A mini hi-fi needs a removable left cover, so that a technician can reach the main board. Behind it are mains parts and a warm amplifier. Datum: middle of the back at table level; x towards this panel, y forward, z up (mm).

- Outer face of the case at x 100; the panel runs from z 6 to the top panel's underside at z 303.5, and forward to the front panel's edge at y 215.
- Screw seats of the frame at x 95: (y, z) = (175, 21), (30, 295), (175, 295).
- Back panel: a rebate 2.5 deep for x above 91, widening to x 85 round the fixings. Screws at x 90.5, z 20.5 and 127.5; 3 mm pins at x 90.5, z 224.5 and 294.5.
- Front panel: wall's inner face at x 97.5, free behind it from x 95, up to y 223, between z 35 and 280.
- Screws 2.9, heads 5.5 across and 2.4 high, not to stand proud of the case's side.
- Cooling air enters high up, through openings 4.5 wide at most.
- 100,000 a year.

The panel encloses mains parts and must look finished without paint, so it is moulded in self-coloured ABS V0.

The wall is 2.5 mm thick. A lattice of 1.4 mm ribs, 2.2 mm high, stiffens the large flat face; ribs thinner than the wall limit sink marks outside. The rear edge turns a 5 mm corner into a flange that fills the back panel's rebate. The flange is narrow except for lobes round the two screws and two pins.

Three tongues reach 7 mm behind the front panel's wall. They hold the front edge without visible screws, so only five screws are left to undo. The three side screws sit in 8 mm recesses, 2.5 mm deep, which take their 2.4 mm heads. Behind each recess a 12 mm boss reaches the frame at x 95.

Thirty-two slots of 3 x 14 mm let air in near the top. They lie between the ribs, so no rib blocks them.

The model, in CadQuery:

```python
"""Left side panel."""

from math import radians, tan
import cadquery as cq

HALF, BASE, TOP, SEAM = 100, 6, 306, 215
WALL, RIB, GAP, DRAFT, CORNER = 2.5, 1.4, 0.3, 0.6, 5
INSIDE, CEILING, FRAME = HALF - WALL, TOP - WALL, HALF - 2 * WALL
CLEAR = 3.4
SIDE_SCREWS = [(30, 21), (175, 21), (30, 295), (175, 295)]  # the first is a spare hole in the frame; the panel has none there
FLANGE_X, FLANGE_EDGE, LOBE_EDGE = 90.5, 91, 85
FLANGE_SCREWS, FLANGE_PINS = (20.5, 127.5), (224.5, 294.5)
LIP_Z = 293
SIDE_RIBS_Y, SIDE_RIBS_Z = range(25, 196, 34), range(40, 281, 40)
TONGUE_X, TONGUE_REACH, TONGUE_HIGH = 97.2, 7, 25
GUIDES = [(238, 204), (172, 213), (94, 204), (82, 204), (277, 197)]


def side(x):
    return cq.Workplane("YZ", origin=(x, 0, 0))


def flange_outline():
    """The lobed strip at the back that a side panel's flange covers."""
    edge = [(LOBE_EDGE, BASE - 5), (LOBE_EDGE, FLANGE_SCREWS[0] + 8.5), (FLANGE_EDGE, FLANGE_SCREWS[0] + 17)]
    for z in (FLANGE_SCREWS[1], FLANGE_PINS[0]):
        edge += [(FLANGE_EDGE, z - 8), (LOBE_EDGE, z - 4), (LOBE_EDGE, z + 4), (FLANGE_EDGE, z + 11)]
    edge += [(FLANGE_EDGE, LIP_Z - 5), (LOBE_EDGE, LIP_Z - 1), (LOBE_EDGE, TOP + 5)]
    return cq.Workplane("XZ").polyline([*edge, (HALF + 5, TOP + 5), (HALF + 5, BASE - 5)]).close()


def make_left_panel():
    lean = (INSIDE - LOBE_EDGE) * tan(radians(DRAFT))
    height = CEILING - GAP - BASE
    middle = BASE + height / 2
    panel = (
        cq.Workplane("XY", origin=(0, 0, BASE))
        .polyline([(HALF, 0), (HALF, SEAM - GAP), (INSIDE, SEAM - GAP), (INSIDE, WALL), (LOBE_EDGE, WALL - lean), (LOBE_EDGE, 0)])
        .close()
        .extrude(height)
    )
    panel = panel.edges("|Z").edges(cq.selectors.NearestToPointSelector((HALF, 0, middle))).fillet(CORNER)
    panel = panel.edges("|Z").edges(cq.selectors.NearestToPointSelector((INSIDE, WALL, middle))).fillet(WALL - 0.5)
    panel = panel.intersect(flange_outline().extrude(-SEAM))
    flange_holes = [(FLANGE_X, z) for z in FLANGE_SCREWS + FLANGE_PINS]
    panel = panel.cut(cq.Workplane("XZ").pushPoints(flange_holes).circle(CLEAR / 2).extrude(-WALL))

    # ribs, front tongues, screw dimples and vents
    y0, y1, z0, z1 = SIDE_RIBS_Y[0], SIDE_RIBS_Y[-1], SIDE_RIBS_Z[0], SIDE_RIBS_Z[-1]
    upright = [(y, (z0 + z1) / 2) for y in SIDE_RIBS_Y]
    level = [((y0 + y1) / 2, z) for z in (BASE + RIB / 2, *SIDE_RIBS_Z)]
    panel = panel.union(side(INSIDE).pushPoints(upright).rect(RIB, z1 - z0).extrude(GAP - WALL))
    panel = panel.union(side(INSIDE).pushPoints(level).rect(y1 - y0, RIB).extrude(GAP - WALL))

    tongues = [(SEAM - WALL, z - 10) for z, _ in GUIDES[:3]]
    panel = panel.union(
        side(INSIDE).pushPoints(tongues).rect(WALL - GAP, TONGUE_HIGH + 10, centered=False).extrude(TONGUE_X - INSIDE)
    )
    panel = panel.union(
        side(TONGUE_X).pushPoints(tongues).rect(WALL + TONGUE_REACH, TONGUE_HIGH + 10, centered=False).extrude(FRAME + GAP - TONGUE_X)
    )

    panel = panel.union(side(INSIDE).pushPoints(SIDE_SCREWS[1:]).circle(6).extrude(FRAME - INSIDE))
    panel = panel.cut(side(HALF).pushPoints(SIDE_SCREWS[1:]).circle(4).extrude(-WALL))
    panel = panel.cut(side(HALF).pushPoints(SIDE_SCREWS[1:]).circle(CLEAR / 2).extrude(FRAME - HALF))

    vent = cq.Sketch().rect(3, 14).vertices().fillet(1.4)
    vents = [(y + k, z) for y in SIDE_RIBS_Y[:4] for k in (6.5, 13.5, 20.5, 27.5) for z in (251, 269)]
    return panel.cut(side(HALF).pushPoints(vents).placeSketch(vent).extrude(-WALL))


result = make_left_panel()
```
